An encoder disc deep inside a knee actuator has to stand still with the housing, while the rotor spins round its support. Design that support.

Measure from its outer end. There it enters a keyed hole in the bearing cap, 4.2 mm deep: 5.04 mm diameter with a flat 1.92 mm from the axis and rounded corners of 1.12 mm. An M2 × 6 screw through the cap's 1.7 mm floor pulls it home. It then passes through the rotor's 11 mm bore at 2,500 rpm, and through a grease guard's hole of 6.4 mm. The disc, 0.5 mm thick with a 3 mm bore, is bonded on with its near face at 49.3 mm. Another shaft begins at 50.9 mm. The load is only the disc's 0.8 g; grease mist is present. We build 200 a year.

With almost no load, what counts is a true angle and a straight run. Stainless 303 turns cleanly and doesn't rust in the grease mist.

The body is 6 mm, which leaves 2.5 mm to the spinning bore and 0.2 mm to the guard. At the far end a 2.96 mm pilot, 1 mm long, centres the disc against a shoulder. It ends at 50.3 mm, 0.6 mm short of the next shaft.

The outer end is a 5 mm key with one flat, so it fits at one angle only. It is 4.6 mm long in a 4.2 mm hole: the end face, not the shoulder, meets the cap's floor and sets the disc's place. A 0.3 mm chamfer leads it in. The M2 thread is 6.5 mm deep, since the screw reaches 4.3 mm.

CAD program (build123d, mm):

```python
"""Long sensor shaft, along y. Its outer end lies at y = -43, and the brief's distances run from there toward +y."""

from build123d import *

END_FACE = -43
LONG_SHAFT_D, KEY_D, KEY_FLAT, KEY_CORNER_R, KEY_L = 6, 5, 1.9, 1.1, 4.6
DISC_BORE = 3
DISC_Y = (6.3, 8.4)


def side_plane(y):
    """Across the knee axis, drawn in (x, z); it extrudes toward -y."""
    return Plane.XZ.offset(-y)


def outline(plane, points, grow=0.0):
    """A polygon; a third value rounds its corner."""
    with BuildSketch(plane) as sketch:
        Polygon(*(p[:2] for p in points), align=None)
        for p in points:
            if len(p) > 2:
                fillet(sketch.vertices().sort_by_distance(p[:2])[0], p[2])
        if grow:
            offset(amount=grow)
    return sketch.sketch


def patch(plane, first, second, radius=0.0):
    """A rectangle between two spans."""
    return outline(plane, [(first[a], second[b], radius)[:3 if radius else 2] for a, b in ((0, 0), (1, 0), (1, 1), (0, 1))])


def circles(plane, points, d):
    with BuildSketch(plane) as sketch:
        with Locations(*points):
            Circle(d / 2)
    return sketch.sketch


def chamfered(profile):
    """The corners of a half section, with its chamfers drawn out."""
    points = []
    for before, p, after in zip([profile[-1], *profile], profile, [*profile[1:], profile[0]]):
        here = Vector(p[:2])
        points += [tuple(here + (Vector(q[:2]) - here).normalized() * p[2])[:2] for q in (before, after)] if len(p) > 2 else [p]
    return points


def half_section(profile, plane=Plane.XY):
    """For a revolve about Y; on Plane.XZ, about Z."""
    return outline(plane, chamfered(profile))


def tube_section(inner, outer, start, end, plane=Plane.XY):
    return patch(plane, (inner, outer), (start, end))


def shaft_key(y, play=0.0):
    """The flatted end of the long sensor shaft."""
    with BuildSketch(side_plane(y)) as key:
        Circle(KEY_D / 2 + play)
        with Locations((KEY_FLAT + play, 0)):
            Rectangle(KEY_D, 2 * KEY_D, align=(Align.MIN, Align.CENTER), mode=Mode.SUBTRACT)
        fillet([v for v in key.vertices() if abs(v.Y) > 0.5], KEY_CORNER_R + play)
    return key.sketch


LONG_SHAFT = [(0, END_FACE), (LONG_SHAFT_D / 2, END_FACE), (LONG_SHAFT_D / 2, DISC_Y[0]), (DISC_BORE / 2 - 0.02, DISC_Y[0]), (DISC_BORE / 2 - 0.02, DISC_Y[0] + 1, 0.2), (0, DISC_Y[0] + 1)]
SHAFT_THREAD, KEY_LEAD_IN = 6.5, 0.3

with BuildPart() as shaft:
    revolve(half_section(LONG_SHAFT), Axis.Y)
    revolve(tube_section(0, LONG_SHAFT_D, END_FACE, END_FACE + KEY_L), Axis.Y, mode=Mode.SUBTRACT)
    extrude(shaft_key(END_FACE + KEY_L), KEY_L)
    chamfer(shaft.faces().sort_by(Axis.Y)[0].edges(), KEY_LEAD_IN)
    extrude(circles(side_plane(END_FACE), [(0, 0)], 2), -SHAFT_THREAD, mode=Mode.SUBTRACT)  # M2

result = shaft.part
```
